Design the coupling between a small gear and the 3 mm hexagon shaft that nods a toy dog's head. The gear is a cup, 16.2 mm across inside and 2.4 mm deep from its open face, with a 1.2 mm back wall bored 5.75 mm, and it has to run on your part. Two lugs with 45° flanks stand opposite each other in the cup and reach in to a radius of 7.3 mm. A bearing hub on the shaft ends 3.8 mm from the open face, beyond the back wall. The gear drives one way only, clockwise as you look into its open face, and the shaft must be free to run at least 145° ahead of it. Working torque peaks at 13 mN m. If a child holds the head, the coupling must slip at about 27 mN m, well before the 49 that the stalled motor can give, and it must recover by itself. We need 200,000 a year, for indoor use.

Slipping and recovering without adjustment calls for a spring that is part of the piece, so hub and pawls are one acetal moulding. Two curved pawls, 1.4 mm thick and 2.2 mm wide, each run 110° from root to tip. The tips stand at 7.9 mm radius, 0.6 mm behind the lugs' inner edge. To slip, a pawl bends in by that much over about 10.8 mm of free length: 1.5 × 1.4 × 0.6/10.8² is a strain of about 1%, which acetal recovers from. The slip torque of 27 mN m is an estimate to be tested.

The lugs drag the tips away from their roots, so the pawls are pulled and cannot buckle. With only two tips and two lugs, the shaft can run ahead nearly half a turn.

The hub is 5.6 mm across, which gives the gear 0.15 mm of running clearance, and ends 0.2 mm beyond the gear's back. Its hexagon is 2.94 mm across flats for a press fit, over the full 8 mm.

The model, in FreeCAD:

```python
"""Action clutch."""

import math
import FreeCAD as App
import Part
from FreeCAD import Vector


def sin(degrees):
    return math.sin(math.radians(degrees))


def cos(degrees):
    return math.cos(math.radians(degrees))


def toward(start, length, degrees):
    return start + Vector(cos(degrees), sin(degrees), 0) * length


DRAFT = 1
LEAD_IN = 0.3
HEX = 3
HEX_SOCKET = 2.94
JOURNAL_W = 13.4
HUB_D = 5.6
HUB_L = 8
OUTPUT_W = 9.6  # from the dog's middle to the gear's open face; JOURNAL_W runs from the dog's middle to the end of the bearing hub
PAWL_R = (5.5, 6.9)
PAWL_SPAN = 110
PAWL_W = 2.2
PAWL_TIP_R = 7.9
ORIGIN = Vector(0, 0, 0)


def post(at, d, start, end, draft=0):
    """A round boss, pin or hole along Z; it is d across at start, and narrows toward end by the draft."""
    across = {start: d, end: d - 2 * abs(end - start) * math.tan(math.radians(draft))}
    low, high = sorted(across)
    base = at + Vector(0, 0, low)
    if draft:
        return Part.makeCone(across[low] / 2, across[high] / 2, high - low, base)
    return Part.makeCylinder(d / 2, high - low, base)


def hex_socket(mouth, floor):
    """A press seat for the hexagon shaft, with a corner on X."""
    seat = outline([toward(ORIGIN, HEX_SOCKET / 2 / cos(30), 60 * i) for i in range(6)])
    lead_in = post(ORIGIN, HEX + 3 * LEAD_IN, mouth, mouth + math.copysign(2 * LEAD_IN, floor - mouth), 45)
    return slab(seat, mouth, floor).fuse(lead_in)


def outline(points):
    return Part.Face(Part.makePolygon(points + [points[0]]))


def slab(face, start, end):
    """An outline raised from start to end along Z."""
    return face.translated(Vector(0, 0, start)).extrude(Vector(0, 0, end - start))


def wedge(tip_r, base_r, land):
    """A tooth on X with flanks of 45 degrees."""
    half = land / 2 + abs(tip_r - base_r)
    return outline([Vector(base_r, -half, 0), Vector(tip_r, -land / 2, 0), Vector(tip_r, land / 2, 0), Vector(base_r, half, 0)])


def pawls(side, width):
    """Two curved pawls, which a gear drags along. Under overload they bend inward, and the gear runs on."""
    (inner, outer), root = PAWL_R, side * PAWL_SPAN
    first, last = root + side * 10, -side * 11
    arcs = [Part.Arc(*(toward(ORIGIN, r, angle) for angle in (first, (first + last) / 2, last))).toShape() for r in PAWL_R]
    ends = [Part.LineSegment(toward(ORIGIN, inner, angle), toward(ORIGIN, outer, angle)).toShape() for angle in (first, last)]
    arm = Part.Face(Part.Wire([arcs[0], ends[1], arcs[1], ends[0]]))
    foot = outline([toward(ORIGIN, r, root + lean) for r, lean in ((2.4, -25), (inner + 0.5, -10), (inner + 0.5, 10), (2.4, 25))])
    tooth = wedge(PAWL_TIP_R, outer - 0.15, 0.3)
    pawl = slab(arm, 0, width).multiFuse([slab(foot, 0, width), slab(tooth, 0, width)]).removeSplitter()
    return [pawl.rotated(ORIGIN, Vector(0, 0, 1), turn) for turn in (0, 180)]


side = -1

end = JOURNAL_W - OUTPUT_W
hub = post(ORIGIN, HUB_D, 0, end)
hub = hub.multiFuse([post(ORIGIN, HUB_D, 0, end - HUB_L, DRAFT)] + pawls(side, PAWL_W)).removeSplitter()
hub = hub.cut(hex_socket(end - HUB_L, end))

result = hub.removeSplitter()
Part.show(result)
```
